The electronics on top of a survey drone need a cover that keeps off rain and sea spray and lets satellite and radio signals through. Take the centre of the cover's ball shape as datum. The equipment inside reaches 132 mm from it, and a matching bowl below has an outside diameter of 276 mm. The cover stands over a flat plate whose top is 1.5 mm above the datum. Just inside it is a ring with a ball-shaped outside of 135.4 mm radius, carrying six M3 threads that point outwards, 4° above the level of the datum, at 30° and every 60° on. It comes off for each battery service; five are made a year.

Signals rule out metal, and five a year rules out a mould. Acrylic sheet drawn over a half-ball former gives a smooth, weatherproof shell from one simple tool.

The outside radius is 138 mm, to run on from the bowl below. With a 2.5 mm wall the inside is 135.5 mm, which slips over the ring with 0.1 mm to spare and clears the equipment by about 3.5 mm. Sheet drawn over a former thins down its sides, so the blank has to be chosen to leave enough at the screws.

The rim is trimmed 0.15 mm above the plate, so the shell is located by its screws and is not forced against the plate. Six 3.4 mm holes, drilled in a jig, point at the centre and meet the ring's threads squarely. Screws round the rim keep the crown unbroken where rain lands, and the shell lifts straight off once they are out.

CAD program (FreeCAD, mm):

```python
"""Dome."""

import math
import FreeCAD as App
import Part
from FreeCAD import Vector

CLEAR = {3: 3.4, 4: 4.5, 5: 5.5, 6: 6.6, 8: 9.0}  # ISO 273 clearance holes
SPHERE_R = 138
SPHERE_WALL, RIM_GAP = 2.5, 0.15
TOP_T = 3
DOME_SCREW_RISE = 4


def polar(r, angle, z=0.0):
    return Vector(r * math.cos(math.radians(angle)), r * math.sin(math.radians(angle)), z)


def barrel(d, start, end):
    """A round boss or bore from one point to another."""
    way = end - start
    return Part.makeCylinder(d / 2, way.Length, start, way)


DOME_SCREW_WAYS = [polar(math.cos(math.radians(DOME_SCREW_RISE)), 30 + 60 * k, math.sin(math.radians(DOME_SCREW_RISE))) for k in range(6)]


def sphere_zone(low, high, outer=SPHERE_R, inner=SPHERE_R - SPHERE_WALL):
    """The section of the sphere's wall between two heights from its centre."""
    side = 2 * outer + 2
    zone = Part.makeBox(side, side, high - low, Vector(-side / 2, -side / 2, low))
    return Part.makeSphere(outer).common(zone).cut(Part.makeSphere(inner))


dome = sphere_zone(TOP_T / 2 + RIM_GAP, SPHERE_R + 1)
for way in DOME_SCREW_WAYS:
    dome = dome.cut(barrel(CLEAR[3], way * (SPHERE_R - 5), way * (SPHERE_R + 1)))

result = dome
Part.show(result)
```
